Behind the window of a plastic cover, a pressure switch 42 mm wide, 10 mm high and 23 mm long has to be held up and kept from moving back when someone presses its buttons with up to 20 N. Its buttons sit up to 14.5 mm off its middle, and at each end an ear, 22 mm out, bears on the cover from inside, so that the switch can't come forward. Two bosses for 2.9 mm tapping screws stand beside it at y = ±26 from its middle, their lower ends level with its underside, and its back lies 16.5 mm behind the line of the screws. Valves leave 2.5 mm of room below the switch, a hose on its barb and the leads come out of its back from 14 mm off the middle outward, and 1,500 are needed a year.

With only 2.5 mm under the switch, a thin metal strap fits where a moulded clamp would be tight. It is laser-cut from 1 mm stainless steel 304 and needs one bend, so no die has to be paid for at 1,500 a year.

The strap is 60 mm long and 8 mm wide and carries the switch from below. From its middle an arm 12 mm wide runs back and turns up into a tab, 6 mm high over all, that backs the switch. The tab stays within 6 mm of the middle, well clear of barb and leads.

A push of 20 N on the outermost button levers the switch round the tab's edge against the far ear, so the tab takes 20 N × (14.5 + 22) / (6 + 22) = 26 N. About 5.5 mm above the arm, that bends it with 143 N mm / 2 mm³ = 72 MPa. Even if only the half of the arm on that side carried it, 143 MPa would stay below the yield of about 205 MPa. The holes are 3.6 mm for 2.9 mm screws, so the bracket can be pushed up against the switch before it is tightened.

The model, in build123d:

```python
"""Switch bracket. A strap under the pressure switch, with a tab behind it.

x = 0 is the line of the screws, and +X points to the back; SWITCH_X and BRACKET_SCREWS count x from the middle of the whole product.
"""

from build123d import *

SWITCH_X = -99
SWITCH_L = 23
BRACKET_SCREWS = [(-92.5, -26), (-92.5, 26)]  # their heads lie beyond the valves
BRACKET_T, BRACKET_W, BRACKET_L, BRACKET_HOLE = 1, 8, 60, 3.6  # the wide holes let it be set against the switch
TAB_W, TAB_H, BEND_R = 12, 6, 1
TAB_X = SWITCH_X + SWITCH_L - BRACKET_SCREWS[0][0]
BRACKET_HOLES = [(0, y) for _, y in BRACKET_SCREWS]

with BuildPart() as bracket:
    with BuildSketch():
        SlotOverall(BRACKET_L, BRACKET_W, rotation=90)
        with Locations(*BRACKET_HOLES):
            Circle(BRACKET_HOLE / 2, mode=Mode.SUBTRACT)
    extrude(amount=BRACKET_T)
    with BuildSketch(Plane.XZ) as tab:
        Polygon((0, 0), (TAB_X + BRACKET_T, 0), (TAB_X + BRACKET_T, TAB_H), (TAB_X, TAB_H), (TAB_X, BRACKET_T), (0, BRACKET_T), align=None)
        fillet(tab.vertices().sort_by_distance((TAB_X, BRACKET_T))[0], BEND_R)
        fillet(tab.vertices().sort_by_distance((TAB_X + BRACKET_T, 0))[0], BEND_R + BRACKET_T)
    extrude(amount=TAB_W / 2, both=True)

result = bracket.part
```
